- Keeps the inner rings of two 6206 bearings apart on a centrifuge spindle that turns at 5,500 rpm.
- The rings sit on a 30 mm shaft, with 50 mm between their facing sides.
- A stationary distance piece, 56 mm inside and nominally 50 mm long, holds the outer rings apart round the same stretch of shaft.
- An M30 x 1.5 nut clamps rings and spacer against a shoulder. Take 20 kN.
- No clamping force may pass through the balls.
- It may touch only the inner rings, whose faces reach to about 40 mm across.
- Sealed, with a trace of grease.
- 40 a year.

If this spacer and the stationary one differ in length, the nut loads the balls by the difference. Turning alone does not hold two lengths alike to a few micrometres. Both are therefore turned slightly long and ground together in one setting. Their common length may then stray a little from 50 mm, which harms nothing, and the pair stays together.

The outside is 37 mm, so it bears on the inner rings only and runs 9.5 mm clear of the stationary piece. The bore is 30.1 mm and slides over the shaft's bearing seat, yet stays nearly centred, which matters for balance at 5,500 rpm.

That leaves 364 mm² of section. 20 kN gives 55 MPa, light for C45. The steel also expands with the shaft, so the clamping holds when the spindle is warm. It is turned from tube and blackened.

The model, in OpenSCAD:

```openscad
// Inner spacer.

$fn = 192;

eps = 0.01;

spindle_d_in = 30;  // 6206 bearing
spacer_l = 50;  // the two spacers are ground to length together
abutment_d = 37;
stock = 0;

module sleeve(d, bore, length) {
    difference() {
        cylinder(d = d, h = length);
        translate([0, 0, -eps])
            cylinder(d = bore, h = length + 2 * eps);
    }
}

sleeve(abutment_d, spindle_d_in + 0.1, spacer_l + stock);
```
